Design the piece that joins an encoder's glass disc to the end of a motor shaft. All distances run outward from the shaft's last shoulder.

The shaft end is 7.98 mm across and 6.5 mm long, with an M3 thread in its centre. A shim, 8 × 14 mm, is picked from 0.1 to 0.9 mm to set the disc's height and lies on the shoulder. With the usual 0.5 mm shim the disc's underside must be at 8 mm. The disc is 42 mm across, 1 mm thick, with a 12 mm hole. It is pushed true to 0.005 mm on the turning shaft and then glued. A ring magnet, 18 × 12 × 1.5 mm, is glued on top of it.

Fixed optics leave a radius of 12 mm free under the disc. Top speed is 5000 rpm; the load is only the disc and magnet, 4 g. It is needed 10,000 times a year.

The disc must lie square to the shaft, so bore, seating face and disc seat are turned in one chucking, from 6061-T6 bar.

The hub stands on the shim with its open end, and a central M3 screw pulls it down. For that to work the shaft must never touch the bottom. The bore is 7.5 mm deep, and even with the thinnest shim the shaft fills only 6.4 mm of it. The 8 mm H7 bore slides on with about 0.02 mm of play; the disc is centred afterwards, so this does no harm.

A flange 22 mm across and 1.5 mm thick carries the glass and stays 1 mm inside the free radius. The nose above it is 11.8 mm across. In the disc's 12 mm hole that leaves 0.1 mm all round to push the disc true. The nose is 3 mm high, so it reaches through disc and magnet, 2.5 mm together, and the screw's head bears on its end.

CAD program (CadQuery, mm):

```python
"""Disc hub. z = 0 is the face that the disc lies on; the open end bears on the shim at the shaft's shoulder."""

import cadquery as cq

CLEAR = {3: 3.4, 4: 4.5, 5: 5.5}
HUB_SEAT_D = 8
HUB_D, HUB_FLANGE_D, HUB_FLANGE_T, HUB_BORE_L, HUB_NOSE = 14, 22, 1.5, 7.5, 3
DISC_BORE = 12
HUB_REAM_SHORT = 0.6
DISC_PLAY = 0.2  # room to push the disc true on its hub


def section(corners):
    """A half section (r, z) to revolve about z."""
    return cq.Workplane("XZ").polyline(corners).close()


bore, seat = HUB_SEAT_D / 2, (DISC_BORE - DISC_PLAY) / 2
hub = section([
    (CLEAR[3] / 2, 0),
    (bore - 0.1, 0),
    (bore - 0.1, -HUB_REAM_SHORT),
    (bore, -HUB_REAM_SHORT),
    (bore, 0.3 - HUB_BORE_L),
    (bore + 0.3, -HUB_BORE_L),
    (HUB_D / 2, -HUB_BORE_L),
    (HUB_D / 2, -HUB_FLANGE_T),
    (HUB_FLANGE_D / 2, -HUB_FLANGE_T),
    (HUB_FLANGE_D / 2, 0),
    (seat, 0),
    (seat, HUB_NOSE - 0.3),
    (seat - 0.3, HUB_NOSE),
    (CLEAR[3] / 2, HUB_NOSE),
]).revolve(360, (0, 0), (0, 1))

result = hub
```
